Background: a rail-hung pallet carrier pushes stalled carriers with a rubber buffer on the end of a steel tube. This part closes the tube and holds the buffer.

Requirements:

- Tube end: 120 x 60 mm outside, 3 mm wall, sawn square; joined for good and closed all round.
- Buffer: 112 x 44 mm, centred on the tube, held by two M8 screws 56 mm apart. They reach 10 mm past the buffer's back.
- The inside of the tube can't be reached once it is closed, yet the buffer must be replaceable.
- Push: 2 kN, spread over the buffer's back.
- One per carrier, 120 a year.

Since no one can hold a nut inside the closed tube, the plate itself carries the threads. That sets its thickness: 8 mm gives each M8 screw a full diameter of thread, and the screw's tip comes out 2 mm behind. For the push alone far less would do. Across the tube's 54 mm opening, 2 kN over the buffer's 44 mm bends the plate with 16 N m, or 15 MPa between the screw holes, so mild steel is enough.

The outline is 117 x 57 mm, 1.5 mm smaller than the tube on every side. Half of the tube's wall stays free there, and the weld fills this step without standing far out. The corners follow the tube's round ones.

It is laser-cut, then both holes are tapped. They are masked when the finished nose is painted.

The part in build123d (millimetres):

```python
"""Nose cap."""

from build123d import *

NOSE = (120, 60, 3)
NOSE_CAP_T = 8
BUFFER_PITCH = 56
CAP_T = 4
BOTH = (-1, 1)
DOWN = (Align.CENTER, Align.CENTER, Align.MAX)
CUT = Mode.SUBTRACT


def holes(places, d, depth):
    """Holes that go down from the places."""
    with Locations(*places):
        Cylinder(d / 2, depth, align=DOWN, mode=CUT)


def tube_cap(tube, t=CAP_T):
    """End plate of a tube; half the wall stays free for the weld."""
    w, h, wall = tube
    with BuildPart() as cap:
        with BuildSketch():
            RectangleRounded(w - wall, h - wall, 1.5 * wall)
        extrude(amount=t)
    return cap.part


with BuildPart() as cap:
    add(tube_cap(NOSE, NOSE_CAP_T))
    holes([(s * BUFFER_PITCH / 2, 0, NOSE_CAP_T) for s in BOTH], 8, NOSE_CAP_T)

result = cap.part
```
